Rails and belt on the front of a gantry's beam need a cover against dust and fingers, 200 a year. It spans 650 between two columns, each 37 wide, and is held only by M3 threads in the columns' front faces, 356 to each side of the middle and 15.5 above and below the beam's centre line. A carriage travels along it: its two arms pass above and below the cover with their inner faces 40.2 from the centre line, its body runs 2 behind the plane of the column faces, and the unit that it carries passes 9 ahead of that plane. The cover bears its own weight and no working load.

The arms leave 80.4 between them, so the cover is 78 high and clears each by 1.2. In depth there are only 9 mm. The face is therefore a shallow arch, 3.5 deep at the edges and 7 at the crown, which leaves 2 to the unit passing in front. An arch is stiffer than a flat strip of the same 2.2 mm skin.

A constant section 724 long suits an extrusion in 6063-T6, sawn and then drilled. Two ribs 7 wide run along the back at the screws' height, so the screws clamp solid metal on the column and not a hollow skin. Counterbores let the button heads sink almost flush.

It stays soft in the middle. A push bends it between the columns' inner edges, 650 apart, while the screws, 31 further out, hold its ends down almost like clamps. With about 750 mm⁴ and 69,000 N/mm², 192 × 69,000 × 750 × 2 / 650³ gives some 70 N at most to bend it the 2 mm to the carriage. It is a dust cover, and nobody should lean on it.

The part in build123d (millimetres):

```python
"""Beam cover: x runs along it from its middle, y up from the beam's centre line, z to the front; the column faces lie at z = BEAM_FRONT."""

from typing import NamedTuple
from build123d import *

UP = (0, 0, 1)
RIGHT = (1, 0, 0)
BOTH = (-1, 1)
HERE = Location()
CUT = Mode.SUBTRACT
CAP, BUTTON, SUNK, GRUB = "ISO4762", "ISO7380", "ISO10642", "ISO4026"
SCREW_WORD = {CAP: "Cap screw", BUTTON: "Button screw", SUNK: "Countersunk screw", GRUB: "Set screw"}
CLEARANCE = {3: 3.4, 4: 4.5, 5: 5.5, 6: 6.6, 8: 9}
COUNTERBORE = {3: 6.2, 4: 7.8, 5: 9.5, 6: 11}


def facing(way, points):
    """Places at the points, with z along way."""
    return [Plane(Vector(p), z_dir=way).location for p in points]


def square(dx, dy, z=0, x=0, y=0):
    """The corners of a hole pattern dx by dy."""
    return [(x + i * dx / 2, y + j * dy / 2, z) for i in BOTH for j in BOTH]


class Screws(NamedTuple):
    """A pattern of like screws; grip runs from the head's seat to the start of the thread."""
    kind: str
    d: int
    length: int
    grip: float
    places: list

    @property
    def name(self):
        return f"{SCREW_WORD[self.kind]} M{self.d}x{self.length}"

    def at(self, *frames):
        return self._replace(places=[frame * place for frame in frames for place in self.places])

    def within(self, frame):
        return self.at(frame.inverse())


WIDTH = 730
PLATE = 3
BASE_W = 650
COLUMN_W = (WIDTH - BASE_W) / 2 - PLATE
BEAM_FRONT = 23
X_COVER_H, X_COVER_EDGE, X_COVER_CROWN, X_COVER_RIB = 78, 3.5, 7, 15.5
X_COVER_SCREWS = Screws(BUTTON, 3, 8, 5, facing(UP, square(712, 2 * X_COVER_RIB, BEAM_FRONT + 5)))


def disc(d, z0, z1, mode=Mode.ADD, places=(HERE,)):
    with Locations(*[place * Pos(0, 0, (z0 + z1) / 2) for place in places]):
        Cylinder(d / 2, abs(z1 - z0), mode=mode)


def holes(places, d, depth):
    disc(d, -depth, 0, CUT, places)


def clearance(row, sink=0, depth=None):
    """Clearance holes for a screw pattern, countersunk or counterbored by sink."""
    holes(row.places, CLEARANCE[row.d], depth or row.grip)
    if sink:
        disc(COUNTERBORE[row.d], 0, sink, CUT, row.places)
    if row.kind == SUNK:
        with Locations(*row.places):
            Cone(row.d / 2, 1.12 * row.d, 0.62 * row.d, align=(Align.CENTER, Align.CENTER, Align.MAX), mode=CUT)


def strip(x0, x1, y0, y1, mode=Mode.ADD):
    with Locations(((x0 + x1) / 2, (y0 + y1) / 2)):
        Rectangle(abs(x1 - x0), abs(y1 - y0), mode=mode)


def along_x(section, x0, x1):
    extrude(Plane.YZ.offset(x0) * section, x1 - x0, dir=RIGHT)


def x_cover_section():
    half, edge, crown = X_COVER_H / 2, BEAM_FRONT + X_COVER_EDGE, BEAM_FRONT + X_COVER_CROWN
    with BuildSketch() as section:
        with BuildLine():
            ThreePointArc((-half, edge), (0, crown), (half, edge))
            ThreePointArc((-half + 3, edge - 1.7), (0, crown - 2.2), (half - 3, edge - 1.7))
            for s in BOTH:
                Polyline((s * half, edge), (s * half, BEAM_FRONT), (s * (half - 3), BEAM_FRONT), (s * (half - 3), edge - 1.7))
        make_face()
        for s in BOTH:  # ribs under the screws
            strip(s * X_COVER_RIB - 3.5, s * X_COVER_RIB + 3.5, BEAM_FRONT, crown - 2)
    return section.sketch


with BuildPart() as cover:
    along_x(x_cover_section(), -BASE_W / 2 - COLUMN_W, BASE_W / 2 + COLUMN_W)
    clearance(X_COVER_SCREWS, X_COVER_CROWN)

result = cover.part
```
